Please design the soft layer between a rigid printed block and the back of a wearer's forearm, 60 mm wide.

The block's underside is a hollow of 42 mm radius, 52 mm across its lower edges and 53.5 mm long. Take the middle of the hollow's crown as datum, with X toward the fingers. The block's ends are then at X = ±26.75.

Rods push the block toward the elbow from above. This tips its rear edge into the arm with up to 3.7 N·m. The layer is worn all day against skin or a thin sleeve, indoors, and must stay in place when the block is taken off. At the front it must not reach past the block, where the wrist bends. One goes in each device, 40 a year.

The block tips backward under load, so its rear edge is what would hurt. The pad ends flush with the block in front and stands out 4 mm behind, which makes it 57.5 mm long and puts foam under that edge.

Self-adhesive foam sheet, 5 mm thick, needs no mould and no separate glue. It is cut flat and takes the hollow's 42 mm radius as it is pressed in.

It covers 70° of the hollow's 76°, about 51 mm along the curve. That leaves about 2 mm free at each lower edge, so the foam does not hang out at the sides and peel.

The model, in CadQuery:

```python
"""Pad. Self-adhesive foam that lines the hollow; origin in the middle of its sticky face, which lies 2 mm behind the middle of the hollow's crown."""

import math

import cadquery as cq

BLOCK_L = 53.5
HOLLOW_W, HOLLOW_H = 52, 9  # the hollow that sits on the forearm
PAD_T, PAD_ANGLE, PAD_OVERHANG = 5, 70, 4  # it stands out toward the elbow
PAD_L = BLOCK_L + PAD_OVERHANG
HOLLOW_R = (HOLLOW_W**2 / 4 + HOLLOW_H**2) / (2 * HOLLOW_H)

inner_r = HOLLOW_R - PAD_T
s = math.sin(math.radians(PAD_ANGLE / 2))
c = math.cos(math.radians(PAD_ANGLE / 2))

pad = (
    cq.Workplane("YZ", origin=(0, 0, -HOLLOW_R))
    .moveTo(-HOLLOW_R * s, HOLLOW_R * c)
    .threePointArc((0, HOLLOW_R), (HOLLOW_R * s, HOLLOW_R * c))
    .lineTo(inner_r * s, inner_r * c)
    .threePointArc((0, inner_r), (-inner_r * s, inner_r * c))
    .close()
    .extrude(PAD_L / 2, both=True)
)

result = pad
```
